Insulating body of the kettle-side connector. Datum: connector axis, z away from the heater.

- Base post: 31.4 mm, end chamfered to 29.4 mm; lands at z = 18.4 with 30 N. Catch it 4 mm off centre.
- Live pin: 3 mm seat on the axis. Neutral ring: radius 7.75, legs at 90°, 210°, 330°. Earth ring: radius 16.25, legs at 45° to the axes. Legs 2.4 x 0.6 mm; shoulders, at 90° and on earth, 4.2 mm wide.
- Live and neutral strips: 6 mm wide, along -y and +y, against z = 17.
- Terminals: 0.8 mm thick, top at z = 14.7, tab holes at (26.6, ±17.5), toed in 22°, three 2.4 mm legs each; 80 N push.
- Rods: 2.5 mm, at (0, ±28.3), sliding along z; each strip's 1.4 mm finger reaches over its rod.
- Steel plate: face at z = 6.4; lugs 4 x 0.8 mm at (22.8, 0), (-26, ±7), folded at z = 8.
- Two 3.5 mm tapping screws at (22, ±29), from z = 22.5. Leads need holding.
- 125 °C; moulds without side cores; 1,000,000 a year.

Live metal, heat and a million pieces point to one moulding in flame-retardant PA6 with 30% glass. The cup's mouth flares to 40.4 mm, so it catches the 29.4 mm post end up to 5.5 mm off centre. The floor is 1.4 mm thick, from z = 17 to 18.4, and takes the kettle's weight. Below it, a groove guides the strips, with a 1 mm rib between their roots.

A hollow wing on each side carries a terminal, a screw boss and a rod guide. The guide's bore narrows to 2.7 mm, with a 2 mm slit for the strip's finger. Three slots per terminal accept its legs.

The feet have a slot for each lug. The front one has 0.1 mm of play each way along x and locates the body; the rear two have 0.4 mm, so they don't fight it. Everything draws along z: most walls have 0.6° of draft, and the wire hooks have windows under their lips.

CAD program (CadQuery, mm):

```python
"""Body."""

from math import radians, tan
import cadquery as cq

DRAFT, WALL, PLAY = 0.6, 1.5, 0.1
UP, DOWN, SIDES = 1, -1, (-1, 1)
TAB_W = 6.3
TAB_T = 0.8
PLATE_T = 0.8
FLANGE_Z = 6.4
LUGS, LUG_PLAY = [(22.8, 0), (-26, -7), (-26, 7)], (0.1, 0.4, 0.4)  # the front one locates the body
LUG_W = 4
ROD_Y = 28.3
ROD_D = 2.5
GUIDE_D, GUIDE_SLIT, GUIDE_Z, GUIDE_MOUTH_Y = 4.8, 2, 7.4, ROD_Y - 1.8
CUP_R, RIM_Z, COLLAR_Z, SKIRT_Z = 21, 29.1, 25.4, 13
MOUTH_R, MOUTH_Z, BORE_R = 20.2, 26.7, 16.7
CUP_FLOOR_Z, UNDER_Z, CORING_R, CORING_X = 18.4, 17, (18, 19.5), (-4.2, 14.6)
FRONT_RECESS_X, FRONT_RECESS_Y, REAR_RECESS_X, REAR_RECESS_R = 18, 8.4, -7.6, 20
KEY_ANGLE, KEY_R, KEY_W, KEY_Z = 18.5, 23.2, 3.6, 27.4
DECK_Z, WING_REAR_X, WING_REAR_Y, WING_CORNER_R = 19.9, -6.7, 31.3, 3.5
BOSS_X, BOSS_Y, BOSS_D, BOSS_Z, BOSS_HOLE, BOSS_DEPTH = 22, 29, 7.6, 22.5, 2.9, 9  # for 3.5 tapping screws
WELL_X, WELL_Y, WELL_D, WELL_RIBS, WELL_RIB_Z, WELL_Z = 7.6, 26.8, 8.2, 8, 18.2, 16.2
NOTCH_X, NOTCH_Z, APRON_Z = (9.4, 15.8), 14.2, 7.2
HOOK_X, HOOK_Y, HOOK_GAP, HOOK_H, HOOK_LIP = (-4.5, -2.5), 26, 4.3, 3, 1.2
FRONT_FOOT, REAR_FOOT = (26.2, 16.7, 4.7, 3), (-28, -14.5, 12.6, 11)
PAD_Z, TOE_Z, KNEE_X, CHANNEL_X, CHANNEL_Z, GUSSET_X = 8, 10.2, 23.4, 22.6, 27.7, (-24.8, -16)
FOOT_GAP_X = 21.3  # inner edge of both feet's pads, between their ribs; negative for the rear foot
TERMINAL_AT, TERMINAL_ANGLE, TERMINAL_Z = (26.6, -17.5), 22, 13.9
WALL_U, WALL_V, SEAT_U, SEAT_V, POCKET_Z = -5.2, (-9, 10.2), -13.8, (-4.8, 7), 17.2
LEG_U = (-8.7, -21.5)
LEG_W = 2.4
LEG_V = (-1.6, 3.3)
LEGS = [(LEG_U[0], LEG_V[1], 1, POCKET_Z), (LEG_U[0], LEG_V[0], -1, POCKET_Z), (LEG_U[1], LEG_V[0], -1, WELL_Z)]  # u, v, side, head; the last holds the contact's arm
POCKETS = [(-12.8, -6.8, -3.5, -1.5), (-12.8, -11.4, -3.5, 3.8), (-10.6, -6.8, -0.7, 2.4), (-10.6, -6.8, 3.2, 6)]
GROOVE, LEDGE, LEDGE_DEPTH = (-6, -4, 1.9, 3.9), (-10.6, -4.5, -9, -1.5), 0.6
TERMINAL_FRAME = cq.Location((*TERMINAL_AT, 0), (0, 0, 1), TERMINAL_ANGLE)
STRIP_W = 6
STRIP_JOGGLE = (10.5, 12)
PIN_SEAT_D = 3
SHOULDER_W = 4.2
RING_SLOT = (2.6, 0.8)
NEUTRAL_R, NEUTRAL_LEGS = 7.75, (90, 210, 330)  # the first carries the strip
EARTH_R = 16.25
EARTH_LEGS = (45, 135, 225, 315)


def lean(height):
    return abs(height) * tan(radians(DRAFT))


def rounded(corners, plane="XY", origin=(0, 0, 0)):
    """A flat outline from its corners (x, y, radius), ready to extrude from a plane."""
    wire = cq.Wire.makePolygon([cq.Vector(x, y, 0) for x, y, _ in corners], close=True)
    for x, y, r in corners:
        if r:
            corner = min(wire.Vertices(), key=lambda v: (v.Center() - cq.Vector(x, y, 0)).Length)
            wire = wire.fillet2D(r, [corner])
    base = cq.Workplane(plane, origin=origin)
    return base.newObject([wire.moved(base.plane.location)]).toPending()


def grown(corners, d):
    """The corners of a convex, counterclockwise outline with its sides moved out by d."""
    points = [cq.Vector(x, y, 0) for x, y, _ in corners]
    outline = []
    for i, (_, _, r) in enumerate(corners):
        u = (points[i] - points[i - 1]).normalized()
        v = (points[(i + 1) % len(points)] - points[i]).normalized()
        p = points[i] + (u + v).cross(cq.Vector(0, 0, 1)) * (d / (1 + u.dot(v)))
        outline.append((p.x, p.y, r + d if r else 0))
    return outline


def field(x0, x1, y0, y1):
    """The corners of a rectangle between limits."""
    (x0, x1), (y0, y1) = sorted((x0, x1)), sorted((y0, y1))
    return [(x0, y0, 0), (x1, y0, 0), (x1, y1, 0), (x0, y1, 0)]


def prism(plan, z0, z1, narrows=0):
    """The plan at z0, extruded to z1; with draft if it narrows UP or DOWN."""
    if narrows * (z1 - z0) < 0:  # drawn from its wide end
        plan, z0, z1 = grown(plan, lean(z1 - z0)), z1, z0
    return rounded(plan, "XY", (0, 0, z0)).extrude(z1 - z0, taper=DRAFT if narrows else 0)


def turned(section):
    """A section of corners (r, z) or (r, z, radius), revolved about z."""
    return rounded([(*corner, 0)[:3] for corner in section], "XZ").revolve(360, (0, 0, 0), (0, 1, 0))


def disc(x, y, d, z0, z1, narrows=0):
    """A round prism, of diameter d at z0."""
    end = d / 2 - narrows * (z1 - z0) * tan(radians(DRAFT))
    return turned([(0, z0), (d / 2, z0), (end, z1), (0, z1)]).translate((x, y, 0))


def across(side, width, y=0):
    """A side view (x, z, radius), extruded to a width about y."""
    return rounded(side, "XZ", (0, y, 0)).extrude(width / 2, both=True)


def about_axis(part, angle):
    return part.rotate((0, 0, 0), (0, 0, 1), angle)


def on_terminal(u, v):
    return (TERMINAL_FRAME * cq.Location((u, v, 0))).toTuple()[0][:2]


def terminal_field(u0, u1, v0, v1):
    return [(*on_terminal(u, v), r) for u, v, r in field(u0, u1, v0, v1)]


def recesses():
    """Where the cup's wall is set back under its collar, beside and between the ribs of the feet."""
    front = [field(FRONT_RECESS_X, FOOT_GAP_X, -FRONT_FOOT[3], FRONT_FOOT[3])]
    rear = [field(-FOOT_GAP_X, -5, -REAR_FOOT[3], REAR_FOOT[3])]
    for s in SIDES:
        front.append(field(FRONT_RECESS_X, 30, s * FRONT_FOOT[2], s * FRONT_RECESS_Y))
        rear.append(field(-30, REAR_RECESS_X, s * REAR_FOOT[2], s * 25))
    wall = disc(0, 0, 2 * REAR_RECESS_R, COLLAR_Z, FLANGE_Z - 1, DOWN)
    return [*[prism(plan, COLLAR_Z, FLANGE_Z - 1, UP) for plan in front],
            *[prism(plan, COLLAR_Z, FLANGE_Z - 1, UP).cut(wall) for plan in rear]]


def corings():
    # slots that thin the cup's wall over the wings
    inner, outer = CORING_R
    slot = [(inner - lean(9), UNDER_Z - 0.6), (inner, COLLAR_Z), (outer, COLLAR_Z), (outer + lean(9), UNDER_Z - 0.6)]
    return turned(slot).intersect(prism(field(*CORING_X, -25, 25), COLLAR_Z, UNDER_Z - 1, UP))


def foot_block(foot):
    toe, heel, half, _ = foot
    return prism(field(heel, toe, -half, half), COLLAR_Z, FLANGE_Z, DOWN)


def rear_gap():
    return prism(field(-FOOT_GAP_X, 0, -REAR_FOOT[3], REAR_FOOT[3]), COLLAR_Z, FLANGE_Z - 1, UP)


def make_feet():
    side = [(0, 0, 0), (30, 0, 0), (30, TOE_Z, 0), (KNEE_X, TOE_Z, 2.6), (CHANNEL_X, CHANNEL_Z, 0), (0, CHANNEL_Z, 0)]
    front = (
        foot_block(FRONT_FOOT)
        .union(prism(field(FRONT_RECESS_X, KNEE_X, -FRONT_FOOT[2], FRONT_FOOT[2]), COLLAR_Z, CHANNEL_Z))
        .intersect(across(side, 30))
        .cut(prism(field(CUP_R, 30, 0.2 - FRONT_FOOT[3], FRONT_FOOT[3] - 0.2), CHANNEL_Z, PAD_Z, DOWN))
        .cut(recesses()[0])
    )
    side = [(0, 0, 0), (0, COLLAR_Z, 0), (GUSSET_X[1], COLLAR_Z, 0), (GUSSET_X[0], PAD_Z, 0), (-30, PAD_Z, 0), (-30, 0, 0)]
    rear = (
        foot_block(REAR_FOOT)
        .intersect(across(side, 30))
        .cut(prism(field(-30, -CUP_R, -REAR_FOOT[3], REAR_FOOT[3]), PAD_Z, COLLAR_Z, DOWN))
        .cut(rear_gap())
    )
    feet = front.union(rear)
    for (x, y), play in zip(LUGS, LUG_PLAY):
        a, b = x - PLATE_T / 2 - play, x + PLATE_T / 2 + play
        slot = [(a, FLANGE_Z, 0), (b + 0.6, FLANGE_Z, 0), (b, FLANGE_Z + 0.6, 0), (b, PAD_Z - 0.4, 0), (b + 0.4, PAD_Z, 0), (a, PAD_Z, 0)]
        feet = feet.cut(across(slot, LUG_W + 4 * PLAY, y))
    return feet


def hook_window():
    return field(*HOOK_X, -HOOK_Y - HOOK_GAP / 2, -HOOK_Y + HOOK_GAP / 2)


def deck_pockets():
    """What is sunk into a wing's deck: the pockets over the terminal, the ledge by the boss, and the well."""
    ledge = prism(terminal_field(*LEDGE), DECK_Z, DECK_Z - LEDGE_DEPTH)
    return [*[prism(terminal_field(*pocket), DECK_Z, POCKET_Z) for pocket in POCKETS],
            ledge.cut(disc(BOSS_X, -BOSS_Y, BOSS_D, DECK_Z, DECK_Z - LEDGE_DEPTH)),
            disc(WELL_X, -WELL_Y, WELL_D, DECK_Z, WELL_Z, DOWN)]


def make_wing():
    """The wing on the live side, with its boss, terminal seat, well, rod guide and wire hooks."""
    def plan(inset):
        outer_y, corner = -BOSS_Y - BOSS_D / 2 + PLAY + inset, on_terminal(WALL_U - inset, WALL_V[0])
        return [(WING_REAR_X + inset, inset - BORE_R, 0), (WING_REAR_X + inset, inset - WING_REAR_Y, WING_CORNER_R - inset),
                (BOSS_X, outer_y, 0), (*corner, 0), (*on_terminal(WALL_U - inset, WALL_V[1] + inset), 0)]

    seat_z = TERMINAL_Z + TAB_T
    wing = (
        prism(plan(0), DECK_Z, FLANGE_Z, DOWN)
        .cut(prism(plan(WALL), DECK_Z - WALL, FLANGE_Z - 1, UP))
        .cut(prism(field(-10, 30, -BOSS_Y + 0.5, 0), SKIRT_Z, 0, UP))
        .cut(prism(field(*NOTCH_X, -35, -BOSS_Y), NOTCH_Z, 0, UP))
        .cut(prism(field(-10, NOTCH_X[0] + 1, -35, -20), APRON_Z, 0))
        .union(prism(terminal_field(SEAT_U, WALL_U - 0.5, *SEAT_V), DECK_Z, seat_z, DOWN))
        .cut(prism(terminal_field(-8, 0, -TAB_W / 2 - 0.2, TAB_W / 2 + 0.2), seat_z, SKIRT_Z))
        .cut(prism(terminal_field(*GROOVE), DECK_Z - 0.8, SKIRT_Z, UP))
        .union(disc(WELL_X, -WELL_Y, WELL_D + 2, DECK_Z - 1, seat_z, DOWN))
    )
    for pocket in deck_pockets():
        wing = wing.cut(pocket)
    for u, v, way, head_z in LEGS:
        slot = terminal_field(u - LEG_W / 2 - PLAY, u + LEG_W / 2 + PLAY, v - way * PLAY, v + way * 2 * (TAB_T + PLAY))
        wing = wing.cut(prism(slot, head_z, SKIRT_Z))

    boss_top = turned([(0, DECK_Z), (BOSS_D / 2 - 0.05, DECK_Z), (BOSS_D / 2 - PLAY, BOSS_Z, 0.3), (0, BOSS_Z)])
    r, end = BOSS_HOLE / 2, BOSS_Z - BOSS_DEPTH
    boss_hole = turned([(0, BOSS_Z), (r + 0.7, BOSS_Z), (r, BOSS_Z - 0.7), (r - lean(BOSS_DEPTH), end), (0, end)])
    well_ribs = (
        cq.Workplane("XY", origin=(WELL_X, -WELL_Y, seat_z + 1))
        .polarArray(WELL_D / 2, 0, 360, WELL_RIBS)
        .rect(0.8, 0.8)
        .extrude(WELL_RIB_Z - seat_z - 1)
    )
    wing = (
        wing.union(disc(BOSS_X, -BOSS_Y, BOSS_D, DECK_Z, FLANGE_Z, DOWN))
        .union(boss_top.translate((BOSS_X, -BOSS_Y, 0)))
        .cut(boss_hole.translate((BOSS_X, -BOSS_Y, 0)))
        .cut(disc(BOSS_X, -BOSS_Y, BOSS_D - 2 * WALL - 0.4, end - WALL, FLANGE_Z, UP))
        .union(well_ribs)
    )

    # rod guide, slit for the strip's finger
    r, mouth = GUIDE_D / 2, -GUIDE_MOUTH_Y
    guide = [(-r, mouth, 0.5), (-r, -WING_REAR_Y + 0.4, 0), (r, -WING_REAR_Y + 0.4, 0), (r, mouth, 0.5)]
    wing = (
        wing.union(prism(guide, DECK_Z - 1, GUIDE_Z, DOWN))
        .cut(disc(0, -ROD_Y, ROD_D + 2 * PLAY, DECK_Z - WALL, FLANGE_Z, UP))
        .cut(prism(field(-GUIDE_SLIT / 2, GUIDE_SLIT / 2, -ROD_Y, mouth + 1), DECK_Z - WALL, FLANGE_Z, UP))
    )
    post, tip, top = HOOK_GAP / 2, HOOK_GAP / 2 - HOOK_LIP, DECK_Z + HOOK_H
    hook = [(post, DECK_Z, 0), (post + WALL, DECK_Z, 0), (post + WALL, top, 1), (tip, top, 0.6), (tip, top - HOOK_LIP, 0), (post, top - HOOK_LIP, 0)]
    for s in SIDES:
        side = [(-HOOK_Y + s * y, z, r) for y, z, r in hook]
        wing = wing.union(rounded(side, "YZ", (HOOK_X[0], 0, 0)).extrude(HOOK_X[1] - HOOK_X[0]))
    key = prism(field(-KEY_W / 2, KEY_W / 2, -KEY_R, -CUP_R + 1), DECK_Z, KEY_Z, UP)
    return wing.cut(prism(hook_window(), DECK_Z, DECK_Z - WALL)).union(about_axis(key, KEY_ANGLE))


def cup_room():
    return turned([(0, CUP_FLOOR_Z), (BORE_R, CUP_FLOOR_Z), (BORE_R + lean(MOUTH_Z - CUP_FLOOR_Z), MOUTH_Z), (MOUTH_R, RIM_Z), (0, RIM_Z)])


body = turned([(0, UNDER_Z), (BORE_R + 0.4, UNDER_Z), (BORE_R + 0.4 + lean(UNDER_Z - SKIRT_Z), SKIRT_Z), (CUP_R - lean(DECK_Z - SKIRT_Z), SKIRT_Z),
               (CUP_R, DECK_Z), (CUP_R - lean(RIM_Z - DECK_Z), RIM_Z, 0.3), (0, RIM_Z)])
for recess in recesses():
    body = body.cut(recess)
body = body.cut(prism(field(CORING_X[0] - 0.5, CORING_X[1] + 0.4, -25, 25), UNDER_Z, FLANGE_Z, UP))
wing = make_wing()
body = body.union(wing).union(wing.mirror("XZ")).union(make_feet())
body = body.cut(cup_room()).cut(corings())

# groove for the strips with a rib between their roots, and seats for the pin and the rings' legs
half, middle = STRIP_W / 2 + 2 * PLAY, NEUTRAL_R / 2
for s in SIDES:
    body = body.union(prism(field(s * half, s * (half + 1), -STRIP_JOGGLE[0], STRIP_JOGGLE[0]), UNDER_Z, UNDER_Z - WALL))
body = body.union(prism(field(-half, half, middle - 0.5, middle + 0.5), UNDER_Z, UNDER_Z - WALL))

body = body.cut(disc(0, 0, PIN_SEAT_D + PLAY, CUP_FLOOR_Z, UNDER_Z))
length, width = RING_SLOT
slot_r = NEUTRAL_R - PLAY / 2
slot = [(x, y, 2 * PLAY) for x, y, _ in field(slot_r - width / 2, slot_r + width / 2, -length / 2, length / 2)]
for angle in NEUTRAL_LEGS[1:]:
    body = body.cut(about_axis(prism(slot, CUP_FLOOR_Z, UNDER_Z), angle))
for r, angle in [(NEUTRAL_R, NEUTRAL_LEGS[0]), *[(EARTH_R, angle) for angle in EARTH_LEGS]]:
    seat = field(r - 0.7, r + 0.4, -SHOULDER_W / 2 - 2 * PLAY, SHOULDER_W / 2 + 2 * PLAY)
    body = body.cut(about_axis(prism(seat, CUP_FLOOR_Z, UNDER_Z), angle))

result = body
```
